Each eye of a toy robot needs a clear, turquoise front that a child of six can press on without breaking it or pushing it through. It goes into an ABS cup with a wall of 1.4 mm: measured from the cup's ledge, the bore is 20.4 across and 2.0 deep with a 0.3 lead-in at its mouth, and the ledge is 1.0 wide. Nothing lies in front except a hand-turned brow that may knock against it, and 200,000 a year are pressed in by the owner, without glue. Hardened tools hold the gripping faces of cup and lens to 0.02.

Knocks and a press fit in a clear piece point to polycarbonate; acrylic would be clearer but cracks sooner. I mould it as a hollow dome with an even wall of about 1.4 mm, so that it cools without sink marks in the visible face.

The rim is a straight band 2.0 high, as deep as the seat, and 20.48 across. That is 0.08 over the bore, and 0.04 to 0.12 when both diameters are 0.02 out: a strain of 0.4 %, and 0.6 % at most, shared between lens and cup, low enough for a part that stays stressed for years. The rim's 1.4 mm wall covers the whole ledge, but for the gate's flat, where it still covers 0.74 of the 1.0, so a push on the crown goes straight into the cup.

The crown rises 5.6 above the ledge and falls in one curve to the cup's edge. The gate goes on the foot of the rim, where the cup hides it. On a full round its stub would stand in the press fit, which has only 0.04 a side to give. So the band has a flat there, 0.3 deep and so 5 wide, which lies 0.26 inside the bore; the fit grips on the other 59 of its 64 mm. The gate may be 3 wide and its stub may stand 0.1 on the flat, no more: its corners then clear the round bore by 0.05. The flat runs on up through the dome's edge, since a thin lip left over it would hold the lens in its mould. At the cup's edge the groove round the lens is therefore 0.56 wide at the flat, against 0.26 elsewhere.

The part in FreeCAD (millimetres):

```python
"""Lens."""

import FreeCAD as App
import Part
from FreeCAD import Vector

EYE_H = 5.6
LENS_D = 20.4
LENS_SEAT = 3.6  # height of the cup's ledge; EYE_H is that of the cup's edge, both from the surface the cup is mounted on


def dome(radius, edge, top):
    """A round post from z = 0 whose spherical top rises from edge to top."""
    rise = top - edge
    ball_r = (radius**2 + rise**2) / (2 * rise)
    ball = Part.makeSphere(ball_r, Vector(0, 0, top - ball_r))
    return Part.makeCylinder(radius, 2 * top).common(ball)


def make_lens():
    r, rim, crown, wall, flat = LENS_D / 2 + 0.04, EYE_H - LENS_SEAT, 5.6, 1.4, 0.3
    piece = dome(r, rim, crown).cut(dome(r - wall, rim - 0.6, crown - wall))
    # flat for the gate's stub, open at the top so that the lens leaves its mould
    piece = piece.cut(Part.makeBox(1, 2 * r, 2 * crown, Vector(r - flat, -r, -crown)))
    return piece.removeSplitter()


result = make_lens()
Part.show(result)
```
